The power, signal and gas lines of a robot arm plug in at the back of its cast base, and this panel carries the connectors. Seen from outside, u runs right from the centre and v up from the floor.

- The base's opening spans u = ±74, v = 12 to 118, in a flat face at least 185 wide and 128 high.
- The base has M5 threads at u = ±84, v = 16, 65 and 114, and an M6 thread for the cell's earth bolt at u = −84, v = 40.
- Two heavy-duty sockets: body 64 x 34, flange 93 x 43, four M4 screws on 83 x 32.
- One M14 gas fitting, held by a nut behind.
- The harness's earth wire ends inside in an M4 ring lug.

Plugs are pushed in and levered out by hand. Dust and spatter reach the panel. We build 1,000 robots a year.

I make this a flat plate, laser cut from 4 mm mild steel and zinc plated. The thickness is for the threads: M4 gets 5.7 turns in it, so the eight socket screws and the inner earth screw need no nuts behind the panel.

The plate is 184 x 118 mm, which laps the opening on all sides and stays on the base's face. The sockets stand one above the other at u = 18, with centres 54 mm apart. That leaves 11 mm between their flanges and a 19 mm web between the cut-outs, which are 0.5 mm larger than the bodies all round.

The gas fitting and the inner earth screw go to the left, at u = −52. The earth bolt passes through a 6.6 mm hole into the base, so it clamps plate and casting together.

The part in OpenSCAD (millimetres):

```openscad
// Connector panel.

$fn = 96;

CLEAR_M5 = 5.5;  // ISO 273 clearance holes
CLEAR_M6 = 6.6;

PLATE = 4;
PANEL = [-92, 92, 6, 124, 8];  // u0, u1, v0, v1, corner radius
PANEL_SCREWS = grid([-84, 84], [16, 65, 114]);
POWER_AT = [18, 40];  // on the panel
SIGNAL_AT = [18, 94];
GAS_AT = [-52, 40];
GAS_D = 14;
EARTH_AT = [-52, 90];  // the harness's earth inside, the cell's outside
EARTH_BOLT_AT = [-84, 40];
INLET = [-32, 32, -17, 17, 2];  // heavy-duty housing, size 10B
INLET_SCREWS = grid([-41.5, 41.5], [-16, 16]);
INLET_GAP = 0.5;
THREAD_D = 4;  // M4, through the plate

eps = 0.01;

function grid(us, vs) = [for (u = us, v = vs) [u, v]];

// A rectangle [u0, u1, v0, v1, r] with rounded corners, grown all round.
module oblong(box, by = 0) {
    r = box[4];
    offset(r = r + by)
        translate([box[0] + r, box[2] + r])
            square([box[1] - box[0] - 2 * r, box[3] - box[2] - 2 * r]);
}

module holes(points, d) {
    for (p = points)
        translate([p[0], p[1], -eps])
            cylinder(d = d, h = PLATE + 2 * eps);
}

module inlet() {
    translate([0, 0, -eps])
        linear_extrude(PLATE + 2 * eps)
            oblong(INLET, INLET_GAP);
    holes(INLET_SCREWS, THREAD_D);  // socket threads
}

difference() {
    linear_extrude(PLATE)
        oblong(PANEL);

    holes(PANEL_SCREWS, CLEAR_M5);
    holes([EARTH_BOLT_AT], CLEAR_M6);
    holes([GAS_AT], GAS_D + 0.4);

    for (at = [POWER_AT, SIGNAL_AT])
        translate(at)
            inlet();

    holes([EARTH_AT], THREAD_D);  // earth thread
}
```
